In a robot's wrist, a short shaft with a belt pulley outside and a bevel gear inside runs along the tilt axis. This part carries its bearings. Datum: centre of the tilting housing, z outward along the axis (mm).
- Housing: flat face at z 19 with a 22 mm bore; three M3 threads at radius 14.2, at −22.5°, 112.5° and 202.5°. Seven M4 screw heads, 7 mm across and 4 mm high, stand on the face at radius 21, every 45° from −45° to 225°. They leave a radius of 17.5 mm free.
- Bearings: two of 8 × 16 × 5, at z 16 to 21 and 33 to 38, with a spacer between their inner rings.
- The gear pushes the shaft outward with about 40 N. The outer bearing takes that; the inner one must be free to slide.
- The shaft has a 10 mm collar outside the outer bearing.
- A fixed trunnion with a 23 mm bore surrounds the part from z 26 to 43; the housing tilts ±120° in it.
- The pulley begins at z 43.
- 1,000 a year.

Two bearings 17 mm apart, centre to centre, need one true bore, so the sleeve is turned from C45 with a single bore of 16.02 mm. The rings slide into it. The inner one stays free, and the outer one is bonded.

Thrust acts outward, so the only lip is at the outer end. It is 2 mm long with a 14 mm hole, which lets the shaft's 10 mm collar turn freely. Both bearings enter from the inner end.

A 21.96 mm spigot, 5 mm long, centres the sleeve in the housing. The flange is 34 mm across and 3 mm thick, and takes the three screws. Beyond it, the barrel is 21 mm across. That leaves a wall of 2.5 mm round the bearings and 1 mm of air to the trunnion. Steel keeps so thin a wall stiff. The sleeve ends at z 40, clear of the pulley.

The model, in CadQuery:

```python
"""Bearing sleeve."""

import math
import cadquery as cq

CLEAR = {2.5: 2.9, 3: 3.4, 4: 4.5, 5: 5.5, 6: 6.6, 8: 9, 10: 11, 12: 13.5, 16: 18}


def polar(r, angle, x=0, y=0):
    return x + r * math.cos(math.radians(angle)), y + r * math.sin(math.radians(angle))


B688_OUTSIDE = 16
EASY_SEAT = B688_OUTSIDE + 0.02  # a bore in which the ring slides or is bonded, and keeps its play
SLIP = 0.04  # a pilot's clearance
MITRE_BACK = 16
SWIVEL_WEB = 19
GEAR_ROOM = 22
SLEEVE_SPOTS = [polar(14.2, a) for a in (-22.5, 112.5, 202.5)]
SLEEVE_LIP, SLEEVE_END, SLEEVE_FLANGE = 38, 40, 3  # the lip takes the mitre gear's thrust from the outer bearing, and the inner bearing floats
SLEEVE_OUTSIDE = [
    (10.5, MITRE_BACK - 2),
    ((GEAR_ROOM - SLIP) / 2, MITRE_BACK - 1.5),
    ((GEAR_ROOM - SLIP) / 2, SWIVEL_WEB),
    (17, SWIVEL_WEB),
    (17, SWIVEL_WEB + SLEEVE_FLANGE),
    (10.5, SWIVEL_WEB + SLEEVE_FLANGE),
    (10.5, SLEEVE_END),
]
SLEEVE_INSIDE = [
    (7, SLEEVE_END),
    (7, SLEEVE_LIP),
    (EASY_SEAT / 2, SLEEVE_LIP),
    (EASY_SEAT / 2, MITRE_BACK - 1.5),
    (8.5, MITRE_BACK - 2),
]

sleeve_holes = (
    cq.Workplane("XY", origin=(0, 0, SWIVEL_WEB))
    .pushPoints(SLEEVE_SPOTS)
    .circle(CLEAR[3] / 2)
    .extrude(SLEEVE_FLANGE)
)

sleeve = (
    cq.Workplane("XZ")
    .polyline(SLEEVE_OUTSIDE + SLEEVE_INSIDE)
    .close()
    .revolve(360, (0, 0), (0, 1))
    .cut(sleeve_holes)
)

result = sleeve
```
